- One half of a see-through rattle ball that a baby spins in a play panel.
- Datum: the ball's centre; Z along the spin axis, seam at Z 0.
- Panel: a round opening 47 mm across, with bearing grooves of 4.4 mm along Z, through its wall from Z 23.5 to 25.3; the room behind is free to Z 27.5. A keeper cup, screwed on from behind, forms the other half of each groove.
- Other half: a locating ring on its seam, 19.5 to 20.45 mm in radius and 1.2 mm high, with a ridge of 0.4 mm on its end.
- Inside: six loose beads of 6 mm, a choking hazard if the ball ever opens.
- Spins freely by hand; must survive drops and chewing.
- One per toy, 50,000 a year.

The beads must never escape, so the halves are welded by ultrasound rather than snapped or screwed. PC is clear, welds well and stands the knocks.

The half is a shell of 21.5 mm radius with a 2 mm wall, which leaves 2 mm between ball and opening. Its seam has a rebate 1.3 mm deep inside the rim. The other half's ring sits in it and centres the joint, and the ridge melts against its floor. The 0.1 mm left under the ring takes the melt, so none is pushed outside.

A 4 mm trunnion reaches to Z 26.5 and runs in the groove with 0.2 mm of clearance all round. A collar of 6.4 mm at its root ends at Z 22.9, its edge 0.4 mm from the curved wall of the opening, and keeps the ball centred. A small recess behind the trunnion thins the root and avoids a sink mark. The mould parts at the seam.

CAD program (build123d, mm):

```python
"""Ball half."""

from math import radians, tan
from build123d import *

THIN = 2
DRAFT = 0.7
BOWL_R = 23.5
BALL_R = 21.5
TRUNNION_R = 2
BALL_STEP, DIRECTOR_H, DIRECTOR_W, FLASH_GAP = 1.2, 0.4, 0.5, 0.1  # the ball's weld joint
CUT = Mode.SUBTRACT


def lean(height, draft=DRAFT):
    return abs(height) * tan(radians(draft))


def pin(r, z0, z1, at=(0, 0), draft=DRAFT):
    """A round of radius r at z0, which narrows toward z1 (widens, with a negative draft)."""
    plane = Plane((*at, z0), x_dir=(1, 0, 0), z_dir=(0, 0, z1 - z0))
    if not draft:
        return Solid.make_cylinder(r, abs(z1 - z0), plane)
    return Solid.make_cone(r, r - lean(z1 - z0, draft), abs(z1 - z0), plane)


def turned(profile, rounds=()):
    """A profile of (r, z) corners revolved about Z; rounds are (corner's number, radius)."""
    with BuildPart() as p:
        with BuildSketch(Plane.XZ) as s:
            add(Face(Wire.make_polygon(profile)))
            for k, r in rounds:
                fillet(s.vertices().sort_by_distance(profile[k])[0], r)
        revolve(axis=Axis.Z)
    return p.part


tongue = False

r, mid = BALL_R, BALL_R - THIN / 2
with BuildPart() as p:
    add(Solid.make_sphere(r, angle1=0))
    add([pin(3.2, r - 1, BOWL_R - 0.6), pin(TRUNNION_R, r, BOWL_R + 3)])
    add([Solid.make_sphere(r - THIN), pin(1.5, r - 3, r + 0.3)], mode=CUT)
    if tongue:  # a step that locates, with an energy director that the weld melts into the gap beside it
        inner, outer, end = r - THIN, mid - 0.05, -BALL_STEP
        ridge = (inner + outer) / 2
        add(turned([(inner, 0), (inner + 0.02, end), (ridge - DIRECTOR_W / 2, end), (ridge, end - DIRECTOR_H), (ridge + DIRECTOR_W / 2, end), (outer - 0.15, end), (outer - 0.01, end + 0.3), (outer, 0)]))
    else:
        add(pin(mid + 0.02, -1, BALL_STEP + FLASH_GAP), mode=CUT)

result = p.part
```
